A sounding pipe gets its vibrato from a flap that turns inside it, near the open mouth. Design the flap.

- Pipe: clear, 36 mm bore. The flap's shaft lies square across it, through the axis.
- It should shut at least 85% of the bore when closed and leave at least 75% free when open, and never touch the wall.
- Drive side: a 3 mm motor shaft with a flat (2.5 mm across), whose tip stands 11.5 mm from the pipe's axis.
- Other side: a 3 mm steel pin in a ball bearing, whose tip stands 10.5 mm from the axis. It slides in last, without force, and must turn with the flap.
- The flap goes in through the mouth before shaft and pin.
- 250 rpm; torque 0.01 N m, 0.04 N m at the peak.
- Visitors see it. Five a year.

The vane is a disc of 34.4 mm, which leaves at least 0.7 mm to the wall all round, even at the hub's ends, and shuts (34.4 / 36)² = 91% of the bore. Turned edge-on, only the 6 mm hub stands in the way: 6 × 34 of 1,018 mm², so 80% stays free.

A 1.2 mm vane with a D-shaped bore in its hub is fine work, so it is printed in clear resin.

The hub is 34 mm long. On the motor's side its D bore is 6 mm deep and takes in 5.5 mm of shaft, of which it grips the 5 mm beyond the lead-in. At 0.04 N m the hub round that bore sees about 1 MPa in torsion. On the other side a hole of 3.2 mm, 6.5 mm deep, takes the pin with a slip fit and a drop of glue, so that nothing is pressed against the thin vane. Resin prints to about ±0.1 mm: a hole of 3.05 mm, with 0.05 mm to spare, could come out too tight for the pin, and one of 3.1 mm could come out with nothing to spare. This one leaves 0.1 to 0.3 mm, which the glue fills. The pin may then stand up to 0.15 mm off the hub's axis, which takes no more than that from the 0.7 mm to the wall. Both holes have a 0.5 mm lead-in, because shaft and pin arrive through the pipe's wall.

The model, in build123d:

```python
"""Vibrato disc. The butterfly; z is its shaft, with the motor at +z"""

from types import SimpleNamespace as Sizes
from build123d import *

EDGE = 0.5  # broken edges and lead-ins
VIBRATO = Sizes(turn=200, face=21.5, pocket=38, boss=24.5, disc=34.4, vane=1.2, hub=6, pin=16, pin_proud=2, hole=4.4, dowel_turn=290)
N20 = Sizes(width=12, thick=10, gears=9, can=15, back=32, shaft=3, flat=2.5, shaft_l=10, boss=4, boss_h=0.8)
B683 = Sizes(bore=3, ring=4.3, d=7, wide=3)
HIGH = (Align.CENTER, Align.CENTER, Align.MAX)
FLIP = Rot(180, 0, 0)


def lift(z):
    return Pos(0, 0, z)


def sink(places, d, depth):
    """Holes that go in from each place."""
    with Locations(*places):
        Cylinder(d / 2, depth, align=HIGH, mode=Mode.SUBTRACT)


def funnel(places, d):
    """A lead-in at the mouth of each hole."""
    with Locations(*places):
        Cone(d / 2 - EDGE, d / 2 + EDGE, 2 * EDGE, align=HIGH, mode=Mode.SUBTRACT)


half = VIBRATO.disc / 2 - 0.2
pin_hole = B683.bore + 0.2  # even printed 0.1 small, it lets the pin slide in
with BuildPart() as part:
    Cylinder(VIBRATO.disc / 2, VIBRATO.vane, rotation=(0, 90, 0))
    Box(VIBRATO.disc, VIBRATO.disc, 2 * half, mode=Mode.INTERSECT)
    Cylinder(VIBRATO.hub / 2, 2 * half)
    with BuildSketch(Plane.XY.offset(half)):  # the motor's D shaft
        Circle(N20.shaft / 2 + 0.05)
        with Locations((N20.flat - N20.shaft / 2 + 0.05, 0)):
            Rectangle(N20.shaft, N20.shaft, align=(Align.MIN, Align.CENTER), mode=Mode.SUBTRACT)
    extrude(amount=VIBRATO.face - N20.shaft_l - 0.5 - half, mode=Mode.SUBTRACT)
    sink([FLIP * lift(half)], pin_hole, half - VIBRATO.boss + VIBRATO.pin - VIBRATO.pin_proud)
    funnel([lift(half)], N20.shaft + 0.1)
    funnel([FLIP * lift(half)], pin_hole)

result = part.part
```
